- Swings a comb of fingers by 90° under a row of cartons, as a safeguard if the grip slips.
- Datum: middle of the shaft's length.
- Turns in four bronze bushes for a 1 inch shaft, 38 mm long, at ±172 and ±516 mm.
- Carries 14 round fingers of 12.7 mm, 86 mm apart, all in one plane. Each must be replaceable alone.
- Two levers at ±344 mm turn it, 32 N m each at most in mid-swing and 27 N m when swung in. They stand 135° round from the fingers' inner ends and are held by 4 mm pins.
- Half the cartons' weight, 590 N, may rest on the fingers, up to 60 mm from the axis.
- Cardboard dust, no lubrication, occasional wet cleaning.
- 200 a year.

Ground 25.4 mm bar in 304 fits the bushes as bought, does not rust when cleaned, and only has to be sawn to 1,260 mm and cross-drilled.

Each finger passes right through the shaft in a 12.8 mm hole. That leaves 6.3 mm of steel on each side, and the hole itself holds the finger square. An M6 thread from the side breaks into each hole, so one screw frees one finger. Welding would be stronger, but it would warp the shaft and make a bent finger costly.

All 14 holes are drilled in one jig, which keeps the comb in one plane. The bushes fall midway between fingers.

At the levers 4 mm holes are reamed through. 32 N m across 25.4 mm is 1.26 kN on each end of a pin, or 100 MPa in shear. Half the cartons at 60 mm ask for 35 N m of the 54 that both levers give when swung in.

The model, in FreeCAD:

```python
"""Finger shaft."""

import math
import FreeCAD as App
import Part
from FreeCAD import Vector


def row(pitch, count):
    return [(k - (count - 1) / 2) * pitch for k in range(count)]


PLATE_LENGTH = 1260
FINGERS = 14
FINGER_PITCH = 86
FINGER = 12.7
SHAFT = 25.4
FINGER_X = row(FINGER_PITCH, FINGERS)
FINGER_SCREW = 6
LEVER_X = [k * FINGER_PITCH for k in (-4, 4)]
LEVER_DOWEL = 4
LEVER_ANGLE = 135  # from the left, upward


def drilled(x, out, d, depth):
    """A hole towards the shaft's axis, from its surface on the side out."""
    return Part.makeCylinder(d / 2, depth + 1.5, Vector(x, 0, 0) + out * (SHAFT / 2 + 0.5), out * -1)


angle = math.radians(LEVER_ANGLE)
lever_out = Vector(0, -math.sin(angle), math.cos(angle))

holes = [drilled(x, Vector(0, -1, 0), FINGER + 0.1, SHAFT) for x in FINGER_X]  # fingers
holes += [drilled(x, Vector(0, 0, 1), FINGER_SCREW, SHAFT / 2 - 4) for x in FINGER_X]  # finger screws
holes += [drilled(x, lever_out, LEVER_DOWEL, SHAFT) for x in LEVER_X]  # lever pins

shaft = Part.makeCylinder(SHAFT / 2, PLATE_LENGTH, Vector(-PLATE_LENGTH / 2, 0, 0), Vector(1, 0, 0))

result = shaft.cut(holes)
Part.show(result)
```
